A robot's wrist swings in a fork. On the cable side this piece forms the fork's second cheek: it holds a grease seal round the wrist's free pivot and carries a cable cover. A bearing on the other side takes the loads.

Datum: wrist axis, x forward, z up; depth from the forearm's side face.

- Forearm face: ends at x −100. M5 threads at (−131, ±40.5), (−165, ±40.5), (−217, 0), shared with the cover; M4 at (−148, ±40.5); 4 mm dowels at (−191, 30), (−117, −39).
- Cables come out within x −205 to −117, z ±30. The forearm's opening runs on to x −106, which leaves room for a tie behind the plate.
- Pivot: 48 mm, ending at depth 8. Seal 48 × 58 × 4, from depth 2.
- The wrist turns 2 mm below the face.
- Cover and gasket follow this outline; six more M5 screws hold them over the overhang.
- Cable clip, M3, at (−44, −2); cable tie at (−110.5, 14).
- Coolant outside. 800 a year.

It carries a seal and a cover but no wrist load, so a flat plate is enough: 5052 aluminium, 8 mm thick, laser-cut and then milled. The thickness brings its outer face level with the pivot's end and gives the six cover screws 8 mm of thread.

The plate is held on the forearm and reaches about 140 mm beyond its face. It widens to 98 mm near the pivot.

The seal's seat is bored 58 mm, 6 mm deep. The remaining 2 mm, open to 52 mm, form a ledge under the seal and clear the pivot by 2 mm all round. Two dowels place this bore on the wrist's axis.

Two sunk M4 screws hold the plate by itself, so the cables can be laid and clipped before the cover goes on. The other five forearm screws pass through cover and plate together. A window lets the cables out, and two small holes take their tie.

The part in CadQuery (millimetres):

```python
"""Wrist plate. Here the wrist axis stands at x = 655, z = 0, and the forearm's side face at y = 44; depth counts toward +y."""

import math
import cadquery as cq

FOREARM_LENGTH = 655
LEAD_IN = 0.5
PITCH = {3: 0.5, 4: 0.7, 5: 0.8, 6: 1, 8: 1.25, 10: 1.5, 12: 1.75}
TAP_DRILL = {3: 2.5, 4: 3.3, 5: 4.2, 6: 5, 8: 6.8, 10: 8.5, 12: 10.2}
CLEAR = {3: 3.4, 4: 4.5, 5: 5.5, 6: 6.6, 8: 9, 10: 11, 12: 13.5, 16: 18}
SINK = {3: 6, 4: 8, 5: 9.5, 6: 11, 8: 14, 10: 17.5, 12: 20}  # counterbores
DOWEL = (4, 12)


def polar(radius, angle, centre=(0, 0)):
    return (centre[0] + radius * math.cos(math.radians(angle)), centre[1] + radius * math.sin(math.radians(angle)))


def ring(circle, count, first=0, centre=(0, 0)):
    return [polar(circle / 2, first + k * 360 / count, centre) for k in range(count)]


def grid(across, up, centre=(0, 0)):
    return [(centre[0] + a * across / 2, centre[1] + b * up / 2) for a, b in ((1, 1), (-1, 1), (-1, -1), (1, -1))]


def both_sides(half):
    """An outline that is symmetric about its first axis, from its lower half."""
    return [*half, *[(c[0], -c[1], *c[2:]) for c in reversed(half) if c[1]]]


J5_AXIS = (FOREARM_LENGTH, 0)
FAR_SIDE = 44
J5_SEAL = (48, 58, 4)
WRIST_PLATE = both_sides([(430, -12, 8), (480, -47, 14), (530, -47, 14), (572, -34, 30), (606, -34, 30), (639, -50, 12), (696, -30, 10)])  # carries the cable cover on the far side
WRIST_PLATE_THICK = 8
WRIST_COVER_SCREWS = [*grid(34, 81, (507, 0)), (438, 0)]
WRIST_NOSE_SCREWS = [(x, side * z) for x, z in ((594, 27), (642, 41), (688, 24)) for side in (-1, 1)]
WRIST_PLATE_SCREWS, WRIST_PLATE_HEADS, WRIST_PLATE_DOWELS = ring(81, 2, 90, (507, 0)), FAR_SIDE + 3.5, [(464, 30), (538, -39)]
PLATE_TIE, PLATE_TIE_TURN = (544.5, 14), -20
CLIP_AT = (611, -2)
PIVOT_END = FAR_SIDE + WRIST_PLATE_THICK
WRIST_WINDOW = both_sides([(450, -13, 8), (485, -30, 8), (538, -30, 12)])
PIVOT_SEAL_LEVEL = FAR_SIDE + 2

# sketches lie on the outer face, and depths run from it toward the forearm
outer = cq.Workplane("XZ", origin=(0, PIVOT_END, 0))


def pad(corners):
    """An outline of (x, z, corner radius) through the thickness of the plate."""
    body = outer.polyline([(x, z) for x, z, _ in corners]).close().extrude(WRIST_PLATE_THICK)
    for x, z, radius in corners:
        middle = (x, PIVOT_END - WRIST_PLATE_THICK / 2, z)
        body = body.edges(cq.selectors.NearestToPointSelector(middle)).fillet(radius)
    return body


def turned(profile, at):
    """A profile of (radius, depth) revolved about an axis along Y, from the outer face."""
    return cq.Workplane("XY", origin=(at[0], PIVOT_END, at[1])).polyline(profile).close().revolve(360, (0, 0), (0, 1))


plate = pad(WRIST_PLATE).cut(pad(WRIST_WINDOW))

through_holes = [
    (J5_SEAL[0] + 4, [J5_AXIS]),
    (CLEAR[5], WRIST_COVER_SCREWS),
    (5, WRIST_NOSE_SCREWS),
    (CLEAR[4], WRIST_PLATE_SCREWS),
    (DOWEL[0], WRIST_PLATE_DOWELS),
    (CLEAR[4], ring(10, 2, 90 + PLATE_TIE_TURN, PLATE_TIE)),
]
for d, places in through_holes:
    plate = plate.copyWorkplane(outer).pushPoints(places).circle(d / 2).cutBlind(WRIST_PLATE_THICK)

# counterbores
plate = plate.copyWorkplane(outer).pushPoints(WRIST_PLATE_SCREWS).circle(SINK[4] / 2).cutBlind(PIVOT_END - WRIST_PLATE_HEADS)

# clip screw
thread, drill = 4.6, TAP_DRILL[3]
full = thread + 3 * PITCH[3]
clip_screw = turned(
    [(0, -full - 0.3 * drill), (drill / 2, -full), (drill / 2, -thread), (3 / 2, -thread), (3 / 2, 0), (0, 0)],
    CLIP_AT,
)

# seal seat: an H7 seat with a lead-in
r, depth = J5_SEAL[1] / 2, PIVOT_END - PIVOT_SEAL_LEVEL
seal_seat = turned([(0, -depth), (r, -depth), (r, -LEAD_IN), (r + LEAD_IN, 0), (0, 0)], J5_AXIS)

result = plate.cut(clip_screw).cut(seal_seat)
```
